Two 20 x 32 x 7 ball bearings are pressed together, one behind the other, into the blind 32 mm bore of an aluminium wheel, with 8 mm between their facing sides. This part keeps their outer rings at that distance and passes on the fitting force, at most 2 kN, from the second bearing to the first. It turns with the wheel at 477 rpm around a standing axle collar of 23 mm diameter, which is also 8 mm long and stops both inner rings, and 2,400 are needed a year.

The fitting force must go from outer ring to outer ring, because through the balls it would dent the races. A plain ring does that.

It is turned from 6061 tube and parted off, so little metal is cut away and it expands with the aluminium wheel. The outside is 31.8 mm, loose in the bore, so it drops in without pressing. The 28 mm bore keeps the ring on the outer races and leaves 2.5 mm all round the standing collar.

Its length of 8 mm sets the distance between the bearings. A ring shorter than the collar would send the fitting force through the balls after all, and the usual ±0.2 mm of ISO 2768-m on both lengths could leave it 0.4 mm too short. So its length is held at 8.00 to 8.05 mm, with both ends faced parallel after parting, and the axle's designer is asked to hold the collar at 7.95 to 8.00 mm. The ring is then never the shorter, and at most 0.10 mm the longer, which the wheel gains as end play. The section is π/4 x (31.8² - 28²) = 178 mm², so 2 kN gives 11 MPa, far below what the alloy bears. A 0.3 mm chamfer breaks the outer edge at one end.

The model, in OpenSCAD:

```openscad
// Bearing spacer. Between the outer rings: it carries the force that presses the leading one home.

$fn = 96;

wheel_bearing = [20, 32, 7];  // two 6804
wheel_bearing_z = [21, 36];

outside = wheel_bearing[1] / 2 - 0.1;
low = wheel_bearing_z[0] + wheel_bearing[2];
high = wheel_bearing_z[1];
inside = 14;
chamfer = 0.3;

// 8.00 to 8.05 long, never shorter than the axle's collar; ends faced parallel
rotate_extrude()
    polygon([
        [inside, low],
        [outside, low],
        [outside, high - chamfer],
        [outside - chamfer, high],
        [inside, high]
    ]);
```
